Design the fixed base of a counter-top robot arm, 5,000 a year, which carries the first joint's upright drive and passes 370 N m of turning and 450 N m of tilting moment to a steel plate through four M10 screws on a 160 mm square and two 6 mm pins. Measured up from that plate, the reducer's flange sits at 150 mm (pilot 90, twelve M5 on a 130 circle), the motor's face at 131 mm (pilot 80, four M6 on a 104 circle, body hanging down to 19 mm), and the turning column's face seal, 200 mm across, at 187 mm. A cable bundle 17.8 mm thick rolls round the drive at 83 mm radius between heights of 64 and 142 mm; a 148 by 154 mm connector plate closes the rear 175 mm from the axis, a 188 mm lid the bottom, and a 20 mm stop post stands 121 mm behind the axis. The bundle leaves through a guide tube that turns with the column, reaches down to 162 mm and sweeps a circle of 191.5 mm. A gauge cartridge with a sprung pin, which feels for a notch in the column, screws in from the rear by an M6 thread; its seat is 118 mm behind the axis, 40 mm to the left as seen from the rear, and 202 mm up.

The job is one stiff path from reducer to foot, with room for a moving cable round it. Gravity die cast A356 in T6 suits 5,000 a year, and a sand core forms the inside.

The motor hangs inside a pedestal on a ring floor. Round it runs a trough from 140 to 193 mm diameter, floor at 53 mm: wide enough for one bundle, too narrow for two side by side. Drain holes let spills through the floor.

Reducer and motor pilots are both bored from above, so they share one axis. The twelve M5 carry 370 / (12 × 0.065) = 474 N each, which friction under the flange can hold; their threads are 11.5 mm deep.

The foot is 216 mm square and 16 mm thick at the bolts. A box at the rear takes the connectors, and its roof carries a 38 mm deep socket for the stop post. Walls are drafted about 1°, and the outside is painted.

The four cast ways above the foot screws set the thickness of the rim. At 25 mm wide at the top, with the 1° of the other walls, they would leave only 1.0 mm outside the 200 mm seal seat, and the scatter of the casting could break through that. So they are 21.3 mm wide at the top and drafted 0.5°: they are still 17.9 mm wide at the screw heads, and the rim is 2.7 mm thick beside them. The small draft is enough at the front two, where the casting shrinks inward, away from the die. At the rear two the box shrinks onto the die, so separate steel cores form these ways and are drawn first, while the casting is still hot.

The model, in CadQuery:

```python
"""Base."""

import math
import cadquery as cq

CENTRE = (0, 0)
STOCK = 2.5

# wide-bearing strain wave reducer size 32
GEAR_FLANGE = 142
GEAR_SEAT = 20 + 25
GEAR_SCREWS = (130, 12)  # circle, number
GEAR_BACK = 90
GEAR_LENGTH = 57

# AC servo motor 800 W
MOTOR_PILOT = 80
MOTOR_SCREWS = (104, 4)  # circle, number

SEAL_D = 200
PITCH = {4: 0.7, 5: 0.8, 6: 1}
CLEAR = {10: 11}
LEAD_IN = 0.5
RUN_OUT = 2


def ring(circle, count, half_step=False):
    turns = [2 * math.pi * (k + half_step / 2) / count for k in range(count)]
    return [(circle / 2 * math.cos(t), circle / 2 * math.sin(t)) for t in turns]


def corners(u, v, centre=CENTRE):
    return [(centre[0] + a * u, centre[1] + b * v) for a, b in ((1, 1), (-1, 1), (-1, -1), (1, -1))]


GAUGE_THREAD = 6
FOOT, FOOT_T, BASE_TOP, BOX_X, BOX_TOP = 216, 16, 191, 175, 176
FOOT_BOLTS, FOOT_PINS = corners(80, 80), [(-52, -94), (52, 94)]
J1_OUT, J1_MOTOR = 195, 131
LID_D = 188
LID_SEAT = 6
LID_SCREWS = ring(176, 6, half_step=True)
PANEL_Z = 97
PANEL_WINDOW = (120, 128, 8)
PANEL_SCREWS = [*corners(67, 70, (0, PANEL_Z)), (67, PANEL_Z), (-67, PANEL_Z)]
STOP_POST = (121, 0)
POST_D = 20
POST_SOCKET = 38
J1_GAUGE = ((-40, 202), 118)
BASE_EARTH = (52, 8)
BASE_CLIP = ((0, 80), 71)
J1_SEAT, TOWER_TOP = J1_OUT - GEAR_SEAT, J1_GAUGE[0][1] + 8
GEAR_END = J1_OUT - GEAR_LENGTH - 0.5
TROUGH_D, TROUGH_FLOOR, TUBE_TRACK = (140, 193), 53, (196, 156)  # inner and outer wall; the bore and its floor


def drum(spots, d, start, end, plane="XY"):
    """Cylinders along the normal of a plane."""
    return cq.Workplane(plane).workplane(offset=start).pushPoints(spots).circle(d / 2).extrude(end - start)


def cone(spot, d, start, end, taper):
    """A cone along Z that narrows from start to end by taper (degrees)."""
    length = abs(end - start)
    tip = d / 2 - length * math.tan(math.radians(taper))
    way = cq.Vector(0, 0, 1 if end > start else -1)
    return cq.Workplane(obj=cq.Solid.makeCone(d / 2, tip, length, cq.Vector(*spot, start), way))


def slab(spot, size, start, end, taper=0, plane="XY"):
    """A rounded rectangle (length, width, corner) drawn along an axis; with taper it narrows from start to end."""
    def outline(less):
        corner = min(size[2], min(size[:2]) / 2 - 0.01) - less
        return cq.Sketch().rect(size[0] - 2 * less, size[1] - 2 * less).vertices().fillet(corner)

    origin = (*spot, start) if plane == "XY" else (start, *spot)
    base = cq.Workplane(plane, origin=origin)
    if taper:
        top = outline(abs(end - start) * math.tan(math.radians(taper)))
        return base.placeSketch(outline(0), top.moved(cq.Location(cq.Vector(0, 0, end - start)))).loft(ruled=True)
    return base.placeSketch(outline(0)).extrude(end - start)


def thread(spots, size, top, floor, plane="XY"):
    """Threaded holes, with the core drilled on past the thread."""
    run_out = math.copysign(RUN_OUT * PITCH[size], floor - top)
    return drum(spots, size, top, floor, plane).union(drum(spots, size - PITCH[size], floor, floor + run_out, plane))


def seat(spot, d, top, floor):
    """An H7 bore from above, with lead-in."""
    return drum([spot], d, top, floor).union(cone(spot, d + 2 * LEAD_IN, top, top - 2 * LEAD_IN, 45))


def base_body():
    """The rim is cast as high as the gauge tower, to stand on while the foot is cut.
    The ways above the foot screws are narrow and steep, to leave it 2.7 thick outside the seal."""
    barrel = (
        cone(CENTRE, 214.6, -STOCK, TOWER_TOP, 1.05)
        .union(slab((115, 0), (131, 162, 10), -STOCK, BOX_TOP + 2, 1.1))
        .union(slab((J1_GAUGE[1] - 4, J1_GAUGE[0][0]), (15, 20, 4), BOX_TOP, TOWER_TOP, 1.5))
    )
    for p in FOOT_BOLTS:
        barrel = barrel.cut(cone(p, 21.3, TOWER_TOP + 1, FOOT_T, 0.5))
    return barrel.union(slab(CENTRE, (FOOT, FOOT, 18), -STOCK, FOOT_T + 2, 2))


def base_core():
    """The motor's pedestal stands on a ring floor; the harness lies in the trough round it."""
    well = (
        drum([CENTRE], 166, -8, 23)
        .union(drum([CENTRE], 190, 22.5, 45))
        .union(drum([CENTRE], 124, 44, J1_MOTOR - STOCK))
        .union(drum([CENTRE], 75, 120, 160))
    )
    clip_boss = cq.Workplane("XY", origin=(60, -8, 50)).box(
        BASE_CLIP[1] - 60, 16, BASE_CLIP[0][1] + 8 - 50, centered=False
    )
    trough = (
        drum([CENTRE], TROUGH_D[1], TROUGH_FLOOR, TOWER_TOP + 6)
        .cut(drum([CENTRE], TROUGH_D[0], 50, J1_SEAT + STOCK))
        .cut(clip_boss)
    )
    box = slab((0, 86), (140, 148, 10), 104, BOX_X - 14, plane="YZ").cut(
        drum([STOP_POST], 2 * POST_D, BOX_TOP, BOX_TOP - POST_SOCKET - 6)
    )
    return (
        well.union(trough)
        .union(slab((0, PANEL_Z - 1), PANEL_WINDOW, 150, BOX_X + 10, plane="YZ"))
        .union(slab((0, 75), (116, 100, 8), 78, 110, plane="YZ"))
        .union(box)
    )


BASE_CUTS = [
    # drain holes
    drum([*ring(153, 4)[1:], (72, 26), (72, -26)], 6, 54, 44),
    # foot
    cq.Workplane("XY", origin=(36, 0, -STOCK - 1)).rect(300, 224).extrude(STOCK + 1),
    # lid recess
    drum([CENTRE], LID_D + 1, 0, LID_SEAT),
    # weep groove
    slab((-FOOT / 2 + 6, 0), (32, 8, 4), 0, 2),
    # motor face
    drum([CENTRE], 120, J1_MOTOR - 6, J1_MOTOR),
    # lid screws
    thread(LID_SCREWS, 4, LID_SEAT, LID_SEAT + 8.5),
    # foot bolts
    drum(FOOT_BOLTS, CLEAR[10], 0, FOOT_T + 3),
    # foot pins
    drum(FOOT_PINS, 6, 0, 9).union(drum(FOOT_PINS, 6 - 0.2, 9, 10)),
    # rim
    drum([CENTRE], 212, TOWER_TOP + 1, BASE_TOP),
    # seal seat
    drum([CENTRE], SEAL_D, BASE_TOP, BASE_TOP - 4),
    # track of the guide tube
    drum([CENTRE], TUBE_TRACK[0], BASE_TOP - 4, TUBE_TRACK[1]),
    # pedestal
    drum([CENTRE], GEAR_FLANGE + 2, J1_SEAT + 4, J1_SEAT),
    # reducer pilot
    seat(CENTRE, GEAR_BACK, J1_SEAT, GEAR_END),
    # motor pilot
    seat(CENTRE, MOTOR_PILOT, GEAR_END, J1_MOTOR - 1),
    # reducer screws
    thread(ring(*GEAR_SCREWS), 5, J1_SEAT, J1_SEAT - 11.5),
    # motor screws
    thread(ring(*MOTOR_SCREWS, half_step=True), 6, J1_SEAT, J1_MOTOR - 2),
    # earth screw
    thread([BASE_EARTH], 4, J1_SEAT, J1_MOTOR - 1.5),
    # post seat
    drum([STOP_POST], 28, BOX_TOP + 3, BOX_TOP),
    # post socket
    seat(STOP_POST, POST_D, BOX_TOP, BOX_TOP - POST_SOCKET),
    # gauge seat
    slab((J1_GAUGE[1] + 6, J1_GAUGE[0][0]), (12, 36, 6), J1_GAUGE[0][1] + 10, J1_GAUGE[0][1] - 8),
    # bolt seats
    drum(FOOT_BOLTS, 17, FOOT_T + 3, FOOT_T),
    # connector face, from below and from above
    slab((BOX_X + 10, 0), (20, 184, 10), -STOCK - 1, 89),
    slab((BOX_X + 10, 0), (20, 184, 10), BOX_TOP + 3, 88),
    # gauge cartridge
    thread(J1_GAUGE[:1], GAUGE_THREAD, J1_GAUGE[1], J1_GAUGE[1] - 14, "YZ"),
    # clip screw
    thread(BASE_CLIP[:1], 4, BASE_CLIP[1], BASE_CLIP[1] - 11, "YZ"),
    # connector plate screws
    thread(PANEL_SCREWS, 4, BOX_X, BOX_X - 9, "YZ"),
]

result = base_body().cut(base_core(), clean=False)
for tool in BASE_CUTS:
    result = result.cut(tool, clean=False)
```
